A control cabinet on a palletizing station needs a door that carries a hand-held pendant of about 1.2 kg. Heights are above the floor, y from the cabinet's middle.

- Opening: 648 wide, from 326 to 1,082 high, in a flat frame with a 6 mm foam seal on it, to be squeezed by a third.
- Hinges and locks hold the door's outer face 22 mm in front of that frame.
- Room: 720 wide; deck at 290, fascia from 1,118 up.
- Hinges: M4 screws from outside at y −342, heights 372, 398, 1,013 and 1,039.
- Locks: M22 necks at y 306, heights 448 and 963.
- Pendant hook: M5 screws from outside at y 10, heights 952 and 976.
- Earth: an M6 stud welded to the inside at y −290, height 720.
- Opened daily, often by the hook. It must feel stiff and have no sharp corners.
- 300 a year.

The seal sets the depth. Squeezed by a third it is 4 mm thick, and the face stands 22 mm before the frame, so the edges turn back 18 mm. Those edges press on the foam as a narrow line and also make the panel stiff.

It is a tray of 1.5 mm DC01, laser cut and folded on all four sides, 716 × 805 mm. That overlaps the opening by 34 mm at each side and by at least 23 mm above and below, with 10 mm left under the fascia. The corners are relieved for folding, then welded shut and dressed, so nobody is cut. Square reliefs of 4.5 mm would leave 4.2 mm between the edges at each corner, too wide to weld cleanly in 1.5 mm sheet. So the blank is notched only to where the bend lines cross, and above the bends the edges run on until they are 0.4 mm apart. At the foot of each corner that leaves a hole 2.1 mm wide and 1.5 mm high, which the weld fills.

All screws come from outside into sheet too thin for a thread. Their holes are sized for pressed-in nuts: 5.4 mm for the four M4 at the hinges and 6.4 mm for the two M5 at the hook. The lock holes are 22.3 mm. The earth stud needs no hole; it is welded on before the coat, with its foot masked, and is left out of the model.

The model, in build123d:

```python
"""Door. Its outer face lies on z = 0, with the middle at the origin, and its edges turn toward +Z. X is the brief's y, and Y runs up from a height of 705.5.

The places below are in the product's frame: x toward the cabinet's back, y from its middle, z up from the floor.
"""

import math
from dataclasses import dataclass, replace
from build123d import *

DOOR_T = 1.5
DOOR_X = -922
DOOR_DEPTH = 18
CORNER_GAP = 0.3  # each folded edge ends this far short of its neighbour's inside, which leaves 0.4 from edge to edge for the weld
DOOR_HALF = 358
DOOR_LOW = 303
DOOR_TOP = 1108
HINGE_AXIS = (-924, -362)
HINGE_Z = (385, 1026)
LOCK_Y, LOCK_Z = 306, (448, 963)
CONTROL_HOLE = 22.3
PENDANT_AT = (-985, 10, 670)  # the middle of its face's lower edge
METRIC = {3: (0.5, 2.5, 3.4, 5.5, 2.5), 4: (0.7, 3.3, 4.5, 7, 3), 5: (0.8, 4.2, 5.5, 8.5, 4), 6: (1, 5, 6.6, 10, 5), 8: (1.25, 6.8, 9, 13, 6),
          12: (1.75, 10.2, 13.5, 18, 10), 16: (2, 14, 17.5, 24, 14), 20: (2.5, 17.5, 22, 30, 17)}
CLINCH = {4: (5.4, 7.9, 2), 5: (6.4, 8.7, 2), 6: (8.7, 11, 4)}  # hole, body, height
SUNK = 0.4  # a countersunk head lies this far under the face
X, Y, Z = Vector(1, 0, 0), Vector(0, 1, 0), Vector(0, 0, 1)


def tan(degrees):
    return math.tan(math.radians(degrees))


def frame(origin, z, x=None):
    return Plane(origin, x_dir=x, z_dir=z).location


def point(at, *p):
    return (at * Pos(Vector(*p))).position


def heading(at, *v):
    return point(at, *v) - at.position


def chamfered(points):
    """Corners (r, z); a third number is that corner's chamfer."""
    out = []
    for k, p in enumerate(points):
        if len(p) == 2:
            out.append(p)
            continue
        for q in (points[k - 1], points[(k + 1) % len(points)]):
            step = (Vector(*q[:2]) - Vector(*p[:2])).normalized() * p[2]
            out.append((p[0] + step.X, p[1] + step.Y))
    return out


def outline(points, plane=Plane.XY):
    """A face through corners (x, y); a third number is that corner's radius."""
    face = Face(Wire.make_polygon([p[:2] for p in points]))
    for radius in {p[2] for p in points if len(p) > 2}:
        corners = [Vector(*p[:2]) for p in points if p[2:] == (radius,)]
        face = face.fillet_2d(radius, [v for v in face.vertices() if any((Vector(v) - c).length < 1e-6 for c in corners)])
    return plane * (face if face.normal_at().Z > 0 else -face)


def half_section(points):
    return outline(chamfered(points), Plane.XZ)


def folded(points, t, plane):
    """The section of a folded sheet that lies to the left of the line, with an inside radius of one thickness."""
    line = [Vector(*p) for p in points]
    runs = [(b - a).normalized() for a, b in zip(line, line[1:])]
    near, far = [], []
    for k, p in enumerate(line):
        a, b = runs[max(k - 1, 0)], runs[min(k, len(runs) - 1)]
        q = p + Z.cross(a + b) * (t / (1 + a.dot(b)))
        radii = ((), ()) if k in (0, len(runs)) else ((2 * t,), (t,)) if a.cross(b).Z > 0 else ((t,), (2 * t,))
        near.append((p.X, p.Y, *radii[0]))
        far.append((q.X, q.Y, *radii[1]))
    return outline(near + far[::-1], plane)


@dataclass(frozen=True)
class Bore:
    """A drilled hole, d across to depth. A blind one ends in the drill's point."""

    at: Vector
    way: Vector
    d: float
    depth: float
    blind: bool = False
    tap: float = 0
    thread: float = 0
    fine: float = 0  # the pitch of a fine thread
    sink: float = 0
    counter: tuple = ()
    reamed: bool = False

    def moved(self, place):
        return replace(self, at=point(place, self.at), way=heading(place, self.way))

    def solid(self):
        r, steps = self.d / 2, []
        if self.sink:
            steps = [(self.sink / 2, 0), (r, self.sink / 2 - r)]
        elif self.counter or self.tap:
            wide, deep = self.counter or (self.tap, self.thread)
            steps = [(wide / 2, 0), (wide / 2, deep)] + [(r, deep)] * (deep < self.depth)
        steps = steps or [(r, 0)]
        steps += [(r, self.depth)] * (steps[-1][1] < self.depth)
        section = half_section([(0, 0), *steps, (0, self.depth + self.blind * r / tan(59))])
        return frame(self.at, self.way) * Solid.revolve(section, 360, Axis.Z)


def clearance(at, way, m, depth, sunk=False, counter=0):
    hole, head = METRIC[m][2:4]
    return Bore(Vector(at), way, hole, depth, sink=(2.24 * m + 2 * SUNK) * sunk, counter=(math.ceil(head + 1), counter) if counter else ())


def plain(at, way, d, depth, **how):
    return Bore(Vector(at), way, d, depth, **how)


def drill(holes):
    add([hole.solid() for hole in holes], mode=Mode.SUBTRACT)


def make_tray(length, width, depth, t, holes=(), windows=()):
    """Sheet with its face on z = 0 and four flanges folded up."""
    with BuildPart() as p:
        for plane, a, b in ((Plane.XZ, length / 2, width / 2), (Plane.YZ, width / 2, length / 2)):
            extrude(folded([(-a, depth), (-a, 0), (a, 0), (a, depth)], t, plane), b - 2 * t, both=True)
            for s in (-1, 1):  # above the bends the flanges run on, until their edges all but meet
                extrude(outline([(s * a, 2 * t), (s * a, depth), (s * (a - t), depth), (s * (a - t), 2 * t)], plane), b - t - CORNER_GAP, both=True)
        for window in windows:
            extrude(window, t, both=True, mode=Mode.SUBTRACT)
        drill(holes)
    return p.part


def clinch_hole(at, way, m, t):
    return plain(at, way, CLINCH[m][0], t)


HINGES = [Pos(*HINGE_AXIS, z) for z in HINGE_Z]
DOOR = frame((DOOR_X, 0, (DOOR_LOW + DOOR_TOP) / 2), X, Y)
PENDANT = frame(PENDANT_AT, -X, -Y)
HOOK_T = 2.5
HOOK_SCREWS = (282, 306)
DOOR_FACE = PENDANT_AT[0] - DOOR_X


def hinge_holes(on_door):
    return [clearance((-2, 20, z), X, 4, 4, sunk=True) if on_door else clearance((35, -2, z), Y, 4, 4, sunk=True) for z in (-13, 13)]


def behind(holes, depth, m, t):
    """The holes for the clinch nuts under a piece's screw holes."""
    return [clinch_hole(h.at + h.way * depth, h.way, m, t) for h in holes]


def hook_holes():
    return [clearance((0, y, DOOR_FACE + HOOK_T), -Z, 5, HOOK_T) for y in HOOK_SCREWS]


def door_nut_holes():
    """In the product's frame: for the hinges, and for the hook."""
    return [h.moved(at) for at in HINGES for h in behind(hinge_holes(True), 4, 4, DOOR_T)], [h.moved(PENDANT) for h in behind(hook_holes(), HOOK_T, 5, DOOR_T)]


# Its corners are welded shut and dressed before the coat; they are drawn open, as folded
holes = sum(door_nut_holes(), [plain((DOOR_X, LOCK_Y, z), X, CONTROL_HOLE, DOOR_T) for z in LOCK_Z])

result = make_tray(2 * DOOR_HALF, DOOR_TOP - DOOR_LOW, DOOR_DEPTH, DOOR_T, [h.moved(DOOR.inverse()) for h in holes])
```
